We need a seal for the ends of an actuator's square aluminium tube, the same piece at both ends, 12,000 a year. The tube is 44 mm square with 5.5 mm corners, and has small grooves 0.7 mm deep in its sides. Its wall is 2.2 mm thick between the solid corner blocks that take the screws. Each end is screwed against a casting by four M5 screws at ±16.5 mm from the centre both ways. Where they meet the seal, the castings' screw holes are 5.5 mm wide at the rear and 6.2 mm at the front. Inside the seal, a metal land on the casting stops the tube and leaves a gap of 0.8 mm. The land is 37.3 mm square with corners of 6.65 mm. The screw holes lie on the dry side: those at the rear open into the closed gearbox, and the front screws seal under their own heads. Expect hosed water, dust, grease and -15 to +55 °C.

The land sets the gap, so the sheet's thickness sets the squeeze. One-millimetre nitrile in 0.8 mm is squeezed 20 per cent, however hard the screws are tightened. Nitrile stands the grease.

The outline follows the tube. The inner edge is a 38 mm square with 7 mm corners, which leaves a band 3 mm wide and 0.35 mm free beside the land for the rubber to spread into. At the tube's side grooves 2.4 mm of band remains. Between the corner blocks the tube's wall presses only on the outer 2.2 mm of the band. The seal is narrowest at the grooves of the front end, where the casting's 6.2 mm screw holes leave only 1.9 mm of the band pressed.

The band must pass outside the screws. A 5.2 mm notch at each one opens toward the inside and leaves 2.9 mm of rubber at the corner. The land locates the gasket until the screws are in. Their mouths are rounded by 0.8 mm.

All of it is a flat shape, so a steel-rule die cuts it from sheet in one stroke. It is symmetrical and can't be fitted wrongly.

The model, in build123d:

```python
"""Tube gasket."""

from math import dist
from build123d import *

def both_sides(*points):
    return [(side * x, y) for x, y in points for side in (1, -1)]


GASKET_T = 1
GASKET_W = 3
GASKET_ROOM = 0.35
CLEARANCE = {3: 3.4, 4: 4.5, 5: 5.5}
TUBE_W = 44
TUBE_R = 5.5
PORT_AT = TUBE_W / 2 - TUBE_R
PORTS = both_sides((PORT_AT, PORT_AT), (PORT_AT, -PORT_AT))
LAND_R = 7


def rounded(width, height, radius, z, centre=(0, 0)):
    with BuildSketch(Plane.XY.offset(z)) as sketch:
        with Locations(centre):
            RectangleRounded(width, height, radius)
    return sketch.sketch


def tube_land(z, room=GASKET_ROOM):
    """What the tube's end is screwed against, inside its gasket."""
    width = TUBE_W - 2 * (GASKET_W + room)
    return rounded(width, width, LAND_R - room, z)


outside = rounded(TUBE_W, TUBE_W, TUBE_R, 0)
inside = tube_land(0, 0)
screws = PORTS
d = CLEARANCE[5] - 0.3

with BuildPart() as gasket:
    with BuildSketch() as sheet:
        add(outside)
        add(inside, mode=Mode.SUBTRACT)
        with Locations(*screws):
            Circle(d / 2, mode=Mode.SUBTRACT)
        fillet([v for v in sheet.vertices() if any(abs(dist((v.X, v.Y), screw) - d / 2) < 0.01 for screw in screws)], 0.8)
    extrude(amount=GASKET_T)

result = gasket.part
```
